A derailleur's chain cage is held together by two of these bolts, one through each pulley, tightened to about 3.4 N m. From the outer face of the first plate, the bolt passes a 5.2 mm hole, countersunk to 8.2 mm at 90 degrees in 2 mm of steel, then a pulley's sleeve of 5.1 mm bore, and finds an M5 x 0.8 thread from 11.6 to 15.6 mm; just beyond that lies another part, so the end must not stand out. Wheel spokes pass close by the head, which may rise no more than 1 mm, owners undo it to change worn pulleys, and 600,000 a year are used in the wet.

The end has to stop before 15.6 mm, so the bolt is 15.5 mm long and still fills 3.9 mm of the thread.

To stay clear of the spokes, the head is a flat 90 degree cone, 8 mm across, that sinks into the plate and stands out only 0.5 mm. Its socket, for a 3 mm key, is 2.2 mm deep and reaches down to the shank, where 0.7 mm of wall remains at the corners.

Only the last 6 mm are threaded. The plain 5 mm shank centres the sleeve with 0.1 mm of play.

At 3.4 N m the bolt pulls with about 3.4 kN, or 240 MPa on its stress area, so class 8.8 is ample. I cold head it from 23MnB4, roll the thread, harden it and plate it with yellow zinc.

CAD program (FreeCAD, mm):

```python
"""Pulley bolt."""

import math

import FreeCAD as App
import Part
from FreeCAD import Vector

BOLT_D = 5
KEY_PLAY = 0.06  # sockets for hexagon keys, ISO 2936
PULLEY_BOLT_L = 15.5
PULLEY_HEAD_H = 0.5
PULLEY_KEY = 3
PULLEY_SOCKET = 2.2
PULLEY_HEAD = [(BOLT_D / 2, -1.6), (4, -0.1), (4, PULLEY_HEAD_H), (0, PULLEY_HEAD_H)]
PULLEY_HEAD_R = 0.2


def turned(corners):
    """The round body with this half section in (r, z)."""
    points = [Vector(r, 0, z) for r, z in corners]
    section = Part.Face(Part.makePolygon(points + points[:1]))
    return section.revolve(Vector(0, 0, 0), Vector(0, 0, 1), 360)


def hexagon(key, top, depth):
    """The socket for a hexagon key."""
    r = (key + KEY_PLAY) / math.cos(math.pi / 6) / 2
    points = [
        Vector(r * math.cos(i * math.pi / 3), r * math.sin(i * math.pi / 3), top)
        for i in range(6)
    ]
    return Part.Face(Part.makePolygon(points + points[:1])).extrude(Vector(0, 0, -depth))


bolt = turned([(0, -PULLEY_BOLT_L), (BOLT_D / 2, -PULLEY_BOLT_L), *PULLEY_HEAD])
rim = [e for e in bolt.Edges if e.BoundBox.ZMin > PULLEY_HEAD_H - 0.01]
bolt = bolt.makeFillet(PULLEY_HEAD_R, rim)
bolt = bolt.cut(hexagon(PULLEY_KEY, PULLEY_HEAD_H, PULLEY_SOCKET))

result = bolt
Part.show(result)
```
